This is the bearing for the swinging links of a folding rack. There are eight in each, which makes 16,000 a year. An M16 bolt passes through it and its lock nut clamps it with about 6 kN against a powder-coated steel face. The link is 8 mm plate, 8.16 mm coated, with a hole of 30.4 mm after coating. It must turn freely through 84° a few times a day while the bolt stays tight. Keep the link 2 mm off the steel face beside it, so that paint never rubs on paint. A 44.5 mm washer closes the other side. The radial load is about 1.3 kN. Nobody will grease it.

It has to run dry, in large numbers and cheaply, which points to injection-moulded PA6. One stepped piece does both jobs: a 44 × 2 mm flange keeps the painted faces apart, and a 30 mm step carries the link.

The step is 8.8 mm long, so the nut clamps nylon and the coated link keeps about 0.6 mm of end play. The radial pressure is 1,300 / (30 × 8) = 5.4 MPa. The clamp puts 6,000 / 410 = 15 MPa on the step.

Between the 16.3 mm bore and the outside the step would be almost 7 mm thick, which sinks and warps in moulding. Twelve blind holes, 3 mm across and 8 mm deep from the flange side, leave walls of about 1.9 mm inside and outside them, close to the flange's 2 mm. Bore and step have 0.5° of draft, and the mould parts at the flange's flat face.

The model, in OpenSCAD:

```openscad
// Pivot spacer.

$fn = 96;

PLATE = 8;
SPACER_D = 44;
SPACER_FLANGE = 2;
SPACER_STEP = 30;
SPACER_BORE = 16.3;
SPACER_DRAFT = 0.5;
CORE_D = 3;  // blind holes keep the step's walls even
CORE_DEEP = 8;
CORES = 12;
END_PLAY = 0.8;  // the step is this much longer than the arm is thick

eps = 0.01;

step = PLATE + END_PLAY;
lean = tan(SPACER_DRAFT);

module spacer() {
    rotate_extrude()
        polygon([
            [SPACER_BORE / 2 + lean * (step + SPACER_FLANGE), -SPACER_FLANGE],
            [SPACER_D / 2, -SPACER_FLANGE],
            [SPACER_D / 2, 0],
            [SPACER_STEP / 2, 0],
            [SPACER_STEP / 2 - lean * step, step],
            [SPACER_BORE / 2, step],
        ]);
}

module cores() {
    for (i = [0 : CORES - 1])
        rotate([0, 0, i * 360 / CORES])
            translate([(SPACER_STEP + SPACER_BORE) / 4, 0, -SPACER_FLANGE - eps])
                cylinder(d = CORE_D, h = CORE_DEEP + eps);
}

difference() {
    spacer();
    cores();
}
```
